Turns the ball screw nut that lifts a robot's tool shaft. Depths are below the nut's lower face.

- Nut: 39 mm end face with a 24 mm recess 2.5 deep, and four M4 threads, 8 deep, on a 31 mm circle.
- A 20 mm shaft slides through the middle.
- Belt: 3GT, 3 mm pitch, 10 mm wide, its middle at 11.5. It comes from a 24-tooth motor pulley 208 mm away, and the nut must turn at half the motor's speed.
- The axis is vertical, so the belt tends to run down.
- 1.77 N m peak, 3,500 rpm.
- Room: 48 mm across down to 3, then 52 mm, and nothing below 19.
- 600 pieces a year.

Half speed from 24 teeth means 48. At the 22.9 mm pitch radius the peak torque pulls 1.77/0.0229 = 77 N, of the 200 N that a 10 mm belt may carry.

Toothed 3GT bar in 6061 is on sale, so I saw a length and turn the rest, and no teeth need cutting. The toothed part is 11 mm long. Above it a 39 mm neck reaches the nut, and a 23.96 mm spigot centres the pulley in the nut's recess. The 21 mm bore clears the shaft.

With a vertical axis and a long span the belt needs a guide on both sides. Two bought flanges, 49 mm across, sit on 41 mm spigots, whose rims are rolled over to hold them. Four M4 screws come from below, with their heads sunk in 7.5 mm wells, as there is no room under the pulley.

The model, in build123d:

```python
"""Screw pulley. z = 0 is the lower end of the teeth, 17 below the nut's lower face, and z points up to the nut.

The heights among the constants count from the robot's foot, where the nut's lower face is at 291.
"""

import functools
import math
from build123d import *

CLEAR = {3: 3.4, 4: 4.5, 5: 5.5, 6: 6.6, 8: 9}
LEAD_IN = 0.5  # chamfer on bores and spigots
FIT = 0.04
NUT_CORE = 39
NUT_RECESS = 24
SCREW_NUT = dict(end=295, seat=303, high=330, low=291, top=336, pcd=31)
BELT_PITCH = 3
BELT_LAND = 0.381
GROOVE_R, GROOVE_DEPTH, GROOVE_TIP_R = 0.95, 1.2, 0.3
LIFT_BELT = dict(small=24, large=48, teeth=175, width=10, z=279.5)  # pulls 77 N at the peak torque
PULLEY_FLANGE = 1
PULLEY_BORE = 21
SCREW_PULLEY_Z, SCREW_PULLEY_SEAT, SCREW_PULLEY_WELL = (274, 285), 278, 7.5
SCREW_FLANGE = (41, 49)
BEAD_RIM, BEAD_LAP, BEAD_H = 1, 0.4, 0.5  # the rim of each spigot is rolled over its flange


def ring(pcd, count, start=0, about=(0, 0)):
    return at_angles(pcd, [start + 360 * k / count for k in range(count)], about)


def at_angles(pcd, angles, about=(0, 0)):
    return [(about[0] + pcd / 2 * math.cos(math.radians(a)), about[1] + pcd / 2 * math.sin(math.radians(a))) for a in angles]


def pitch_r(teeth):
    return teeth * BELT_PITCH / (2 * math.pi)


ORIGIN = [(0, 0)]
SCREW_PULLEY_SCREWS = ring(SCREW_NUT["pcd"], 4, 45)


def turned(*profile, at=ORIGIN, on=Plane.XY, mode=Mode.ADD):
    """Revolves a profile of (radius, height) about each point."""
    shape = Solid.revolve(Face(Wire.make_polygon([(r, 0, z) for r, z in profile])), 360, Axis.Z)
    with Locations(*[on.location * Pos(*p) for p in at]):
        add(shape, mode=mode)


def band(r0, r1, z0, z1):
    return (r0, z0), (r1, z0), (r1, z1), (r0, z1)


def discs(d, z0, z1, **where):
    turned(*band(0, d / 2, z0, z1), **where)


def holes(d, z0, z1, **where):
    discs(d, z0, z1, mode=Mode.SUBTRACT, **where)


def prism(sketch, z0, z1, mode=Mode.ADD):
    """Extrudes a sketch that lies on the plane z = 0, from z0 to z1."""
    extrude(sketch.moved(Pos(0, 0, z0)), amount=z1 - z0, dir=(0, 0, 1), mode=mode)


def pulley_r(teeth):
    return pitch_r(teeth) - BELT_LAND


@functools.cache
def pulley_section(teeth):
    """Round grooves with rounded tips, one of them on +x."""
    with BuildSketch() as section:
        Circle(pulley_r(teeth))
        with PolarLocations(pulley_r(teeth) - GROOVE_DEPTH + GROOVE_R, teeth):
            Circle(GROOVE_R, mode=Mode.SUBTRACT)
        fillet([v for v in section.vertices() if math.hypot(v.X, v.Y) > pulley_r(teeth) - 0.01], GROOVE_TIP_R)
    return section.sketch


def flange_spigots(bore, top, rolled):
    """A spigot on each face of a pulley. Its rim is turned upright, and rolled over the flange."""
    r, inner = bore / 2, bore / 2 - BEAD_RIM
    for face, way in ((0, -1), (top, 1)):
        level = face + way * PULLEY_FLANGE
        discs(bore, face, level)
        turned(*band(inner, r + BEAD_LAP * rolled, level, level + way * (BEAD_H if rolled else upright_rim(bore))))


def upright_rim(bore):
    """The height of the rim that fills the bead."""
    r, inner = bore / 2, bore / 2 - BEAD_RIM
    return round(BEAD_H * ((r + BEAD_LAP) ** 2 - inner ** 2) / (r ** 2 - inner ** 2), 1)


rolled = True

(low, high), top = SCREW_PULLEY_Z, SCREW_NUT["low"] - SCREW_PULLEY_Z[0]
with BuildPart() as pulley:
    prism(pulley_section(LIFT_BELT["large"]), 0, high - low)
    flange_spigots(SCREW_FLANGE[0], high - low, rolled)
    discs(NUT_CORE, high - low, top)
    discs(NUT_RECESS - FIT, top, top + 2)
    chamfer(pulley.edges().sort_by(Axis.Z)[-1], LEAD_IN)
    holes(PULLEY_BORE, -PULLEY_FLANGE, top + 2)
    holes(CLEAR[4], 0, top, at=SCREW_PULLEY_SCREWS)
    holes(SCREW_PULLEY_WELL, -PULLEY_FLANGE, SCREW_PULLEY_SEAT - low, at=SCREW_PULLEY_SCREWS)

result = pulley.part
```
